For the left thigh of a toy robot we need a dummy holster, 100,000 a year.
- Place: the outer side of the thigh, an ABS shell that curves gently and stands up to 16.9 mm from the leg's seam.
- Holes for it: two, round, 3.06 mm, square to the seam, 2.5 mm ahead of the hip axis and 11 and 33 mm below it.
- Two decorative studs on the thigh begin 36.5 mm below the hip axis and must stay visible.
- It must not come off under a pull of 67 N, and nothing may show how it is held.
- The mould should open in one direction, without slides.

The studs set the lower end: the holster stops 35.3 mm below the hip axis, 1.2 mm above them. From there it widens from 12 to 17 mm toward the top, which gives it the look of a holster.

It is moulded in ABS, like the thigh, so that cement bonds the two. Two 3 mm pegs, 2.9 mm long, pass through the thigh's 1.8 mm wall; there they offer 34 mm² of glued surface, or 2.0 MPa at 67 N. The back follows the thigh's curve and hides the joint.

The body is hollow, with 1.4 mm walls round the two peg posts. Solid posts, 3.8 mm thick where they meet the face, would make it sink over them and show how the holster is held. So each post is 3.2 mm thick at the face and cored, through its peg, by a hole that widens from 1.6 mm at the face to 1.8 mm at the peg's tip. That leaves 0.8 mm of wall round the hole at the face, and the two pegs carry 67 N at 7.2 MPa. The body's sides have 1.5 degrees of draft. Plates stand out at both sides to a width of 21 mm. Solid plates, 4 mm thick, would sink too, so they are hollow, with walls of 1.4 mm, and open into the body. They reach down to the thigh: if they stopped 1.5 mm short of it, the body's sides behind them would catch by 0.04 mm a side in the rear half of the mould. The mould parts along the edge that lies on the thigh; its front half shapes the whole outside, and its rear half the hollow. Three raised bars across the front are drafted the same way as the sides, so a plain two-part mould is enough.

The model, in build123d:

```python
"""Thigh holster. The ornament of the left thigh."""

import math
from bisect import bisect
from itertools import accumulate
from build123d import *

def slope(angle):
    return math.tan(math.radians(angle))


THIN = 1.4
DRAFT, RIB_DRAFT = 1.2, 0.6
SEAM = 0.01
SPANS = 14
PEG_D, PEG_L, PEG_GLUE = 3, 2.9, 0.06  # cemented pegs and their play
THIGH = [(-51.5, 15.4, -15, 23, 3.2), (-40, 16.2, -17.5, 25, 3.2), (-24, 16.7, -19.7, 26, 3.2), (-12, 16.9, -19, 24.5, 3), (-6, 16.2, -17.5, 22, 2.8), (-1, 13.6, -15.3, 20.2, 2.7), (3.5, 10.2, -13, 19, 2.6), (8, 8.5, -10.5, 18.5, 2.6)]
ORNAMENT_PEGS = [(2.5, -11), (2.5, -33)]
CUT = Mode.SUBTRACT
UPRIGHT_X = Plane((0, 0, 0), x_dir=(0, 0, 1), z_dir=(-1, 0, 0))  # rows rise; the halves are left and right


def spot(axis, u, v, w):
    """The point w along an axis, at u, v on the other two in the order x, y, z."""
    return Vector(*{"x": (w, u, v), "y": (u, w, v), "z": (u, v, w)}[axis])


def rect(u0, u1, v0, v1):
    return [(u0, v0), (u1, v0), (u1, v1), (u0, v1)]


def contour(corners, place, r=0, inset=0):
    """A closed wire through corners (u, v) or (u, v, radius), set in by inset; place(u, v) puts it in space."""
    points = [Vector(c[0], c[1]) for c in corners]
    hand = math.copysign(1, sum(a.cross(b).Z for a, b in zip(points, points[1:] + points[:1])))
    runs = []
    for k, corner in enumerate(corners):
        come, go = (points[k] - points[k - 1]).normalized(), (points[(k + 1) % len(points)] - points[k]).normalized()
        bend = math.atan2(come.cross(go).Z, come.dot(go))
        left = Vector(-(come + go).Y, (come + go).X).normalized()
        point = points[k] + left * (hand * inset / math.cos(bend / 2))
        radius = corner[2] if len(corner) > 2 else r
        if radius:
            radius = max(radius - inset * math.copysign(1, bend * hand), 0.1)
            back = radius * math.tan(abs(bend) / 2)
            runs.append([point - come * back, point + left * math.copysign(radius / math.cos(bend / 2) - radius, bend), point + go * back])
        else:
            runs.append([point])
    runs, edges = [[place(p.X, p.Y) for p in run] for run in runs], []
    for run, after in zip(runs, runs[1:] + runs[:1]):
        edges += [Edge.make_three_point_arc(*run)] if len(run) > 1 else []
        edges += [Edge.make_line(run[-1], after[0])] if (run[-1] - after[0]).length > 1e-5 else []
    return Wire(edges)


def prism(axis, corners, a, b, draft=0, r=0, inset=0):
    """An outline extruded along an axis from a to b, narrowing by draft."""
    def sketch(level, more=0):
        return Face(contour(corners, lambda u, v: spot(axis, u, v, level), r, inset + more))

    with BuildPart() as feature:
        if draft:
            loft([sketch(a), sketch(b, abs(b - a) * slope(draft))], ruled=True)
        else:
            extrude(sketch(a), amount=abs(b - a), dir=spot(axis, 0, 0, b - a).normalized())
    return feature.solid()


def rod(axis, d, at, a, b, draft=0):
    """A round pin or hole along an axis from a to b, d across at a, narrowing by draft."""
    plane, length = Plane(spot(axis, *at, a), x_dir=spot(axis, 0.6, 0.8, 0), z_dir=spot(axis, 0, 0, b - a)), abs(b - a)
    return Solid.make_cone(d / 2, d / 2 - length * slope(draft), length, plane) if draft else Solid.make_cylinder(d / 2, length, plane)


def turned(axis, profile, at=(0, 0), r=0):
    """A profile of (radius, height) or (radius, height, corner radius) revolved about an axis."""
    sketch = Face(contour(profile, lambda radius, w: spot(axis, at[0] + 0.6 * radius, at[1] + 0.8 * radius, w), r))
    with BuildPart() as feature:
        revolve(sketch, Axis(spot(axis, *at, 0), spot(axis, 0, 0, 1)))
    return feature.solid()


def beyond(axis, side, at=SEAM):
    """All that lies on one side of a parting plane, from at on."""
    return prism(axis, rect(-300, 300, -300, 300), side * at, side * 300)


def height(shape, axis, at, side):
    """Where a line along an axis leaves a shape on that side."""
    way = spot(axis, 0, 0, 1)
    return side * max(side * p.dot(way) for p, _ in shape.find_intersection_points(Axis(spot(axis, *at, 0), way)))


def half_outline(x, y0, y1, z0, z1, n, side, lean_by, tilt):
    """Half an outline across X at x: y0 to y1 wide at the parting, as high as z1 or z0. n: 2 an ellipse, 6 nearly square."""
    y, half, high = (y0 + y1) / 2, (y1 - y0) / 2, z1 if side > 0 else z0
    lean = min(lean_by * abs(high), 0.6 * half)
    turns = [k * math.pi / 400 for k in range(401)]
    rise = [abs(math.sin(t)) ** (2 / n) if 0 < k < 400 else 0 for k, t in enumerate(turns)]
    fine = [Vector(x - tilt * abs(high) * r, y + (half - lean * r) * math.copysign(abs(math.cos(t)) ** (2 / n), math.cos(t)), high * r) for t, r in zip(turns, rise)]
    run = [0, *accumulate((b - a).length for a, b in zip(fine, fine[1:]))]
    spots = [(bisect(run, s := run[-1] * k / SPANS) - 1, s) for k in range(1, SPANS)]
    points = [fine[0], *(fine[i] + (fine[i + 1] - fine[i]) * ((s - run[i]) / (run[i + 1] - run[i])) for i, s in spots), fine[-1]]
    ways = [Vector(-way * tilt * abs(high), -lean, way * high).normalized() * (run[-1] / SPANS) for way in (1, -1)]
    return Wire([Edge.make_spline(points, ways, parameters=list(range(SPANS + 1)), scale=False), Edge.make_line(fine[-1], fine[0])])


def rounded(row, depth, how):
    """Rows that close an end over depth: as a "dome", or "flat" with an edge of that radius."""
    x, y0, y1, z0, z1, n = row
    y, out = (y0 + y1) / 2, []
    for f in (0.2, 0.3, 0.4, 0.5, 0.6, 0.7, 0.8, 0.87, 0.93, 0.97, 0.99, 1):
        k, edge = (f, 0) if how == "dome" else (1, abs(depth) * (1 - f))
        out.append((x + depth * (1 - math.sqrt(1 - f * f)), y + (y0 - y) * k + edge, y + (y1 - y) * k - edge, z0 * k + edge, z1 * k - edge, n))
    return out


def even(rows, count):
    """Rows at even steps, on curves that pass through the given ones and never overshoot them."""
    steps = [math.hypot(b[0] - a[0], max(abs(v - u) for u, v in zip(a[1:5], b[1:5]))) for a, b in zip(rows, rows[1:])]
    rates = [[(v - u) / h for u, v in zip(a, b)] for a, b, h in zip(rows, rows[1:], steps)]
    slopes = [rates[0], *([2 * p * q / (p + q) if p * q > 0 else 0 for p, q in zip(a, b)] for a, b in zip(rates, rates[1:])), rates[-1]]
    out = []
    for i in range(count):
        s, k = i * sum(steps) / (count - 1), 0
        while k < len(steps) - 1 and s > steps[k]:
            s, k = s - steps[k], k + 1
        t, h = s / steps[k], steps[k]
        out.append([(1 + 2 * t) * (1 - t) ** 2 * a + t * (1 - t) ** 2 * h * p + t * t * (3 - 2 * t) * b + t * t * (t - 1) * h * q for a, b, p, q in zip(rows[k], rows[k + 1], slopes[k], slopes[k + 1])])
    return out


def laid(rows, wall, start, end, count):
    """The rows set in by wall, with their ends closed; the room behind an open end runs out past it."""
    rate = lambda k, i: (rows[min(k + 1, len(rows) - 1)][i] - rows[max(k - 1, 0)][i]) / (rows[min(k + 1, len(rows) - 1)][0] - rows[max(k - 1, 0)][0])
    rows = [(r[0], *(r[i] + wall * math.hypot(1, rate(k, i)) * (1 if i % 2 else -1) for i in range(1, 5)), *r[5:]) for k, r in enumerate(rows)]
    for way, how in ((1, start), (-1, end)):
        first, rest = (rows[0], rows[1:]) if way > 0 else (rows[-1], rows[-2::-1])
        first = (first[0] + way * (wall if how else -abs(wall) / 2), *first[1:])
        rows = ((rounded(first, way * max(how[0] - wall, 1), how[1]) if how else [first]) + rest)[::way]
    return even(rows, count)


def body(rows, side, wall=0, start=None, end=None, at=Plane.XY, count=20, draft=DRAFT):
    """Half of a smooth solid along X through rows (x, y0, y1, z0, z1, n), on one side of the parting z = 0, with draft all round.
    start, end: (depth, "dome" or "flat"), or None for a square end. With wall: the room inside; a negative wall gives a raised skin."""
    rows = laid(rows, wall, start, end, count)
    near = [(rows[max(k - 1, 0)], rows[min(k + 1, count - 1)]) for k in range(count)]
    steep = [min(math.hypot(1, max(abs(b[1] - a[1]), abs(b[2] - a[2])) / (b[0] - a[0])), 4) for a, b in near]
    fan = [2 * (r[0] - rows[0][0]) / (rows[-1][0] - rows[0][0]) - 1 for r in rows]
    whole = Solid.make_loft([at * half_outline(*r, side, slope(draft) * s, slope(DRAFT) * f) for r, s, f in zip(rows, steep, fan)])
    return whole if wall > 0 else (whole & (at.location * beyond("z", side))).solid()


def deep(rows):
    """Rows (z, half width, back, front, n) of a body that is parted into left and right."""
    return [(z, back, front, -half, half, n) for z, half, back, front, n in rows]


def peg(axis, at, seat, way):
    """A peg that is cemented into a hole, from its seat on."""
    r, tip = PEG_D / 2, seat + way * PEG_L
    return turned(axis, [(0, seat - way), (r, seat - way), (r, tip - way * 0.3), (r - 0.3, tip), (0, tip)], at)


def thigh(side, wall=0):
    return body(deep(THIGH), -side, wall, (2, "flat"), (2.5, "flat"), UPRIGHT_X, 26)


def ornament_room(room):
    """The hollow of an ornament, round the posts of its pegs, and the thigh that it lies on."""
    return [room.cut(*(rod("x", PEG_D - 0.1, at, 10, 30, -RIB_DRAFT) for at in ORNAMENT_PEGS)), thigh(1, -PEG_GLUE)]  # the posts are 3.2 thick at the face


def ornament_pegs():
    return [peg("x", at, height(thigh(1), "x", at, 1) - 0.1, -1) for at in ORNAMENT_PEGS]


def holster_form(wall=0):
    """The body and its side plates, which reach down to the thigh so that nothing catches behind them in the mould."""
    y = ORNAMENT_PEGS[0][0]
    case = prism("x", [(y - 6, -35.3), (y + 6, -35.3), (y + 7, -12), (y + 8.5, -4.2), (y - 8.5, -4.2), (y - 7, -12)], 12 - wall, 25.6 - wall, 1.5, 1 + wall, wall)
    return case.fuse(prism("x", rect(y - 10.5, y + 10.5, -28, -12), 15 - wall, 22 - wall, 3, 1 + wall, wall))


y = ORNAMENT_PEGS[0][0]
with BuildPart() as holster:
    add(holster_form())
    add([prism("x", rect(y - 4, y + 4, z, z + 2.2), 25, 26.2, 10, 0.6) for z in (-32, -28, -24)])
    add(ornament_room(holster_form(THIN)), mode=CUT)
    add(ornament_pegs())
    # the posts are cored through their pegs, so that the face doesn't sink over them
    add([rod("x", 1.6, at, 25.6 - THIN, 10, -RIB_DRAFT) for at in ORNAMENT_PEGS], mode=CUT)
    mirror(about=Plane.YZ, mode=Mode.REPLACE)

result = holster.part
```
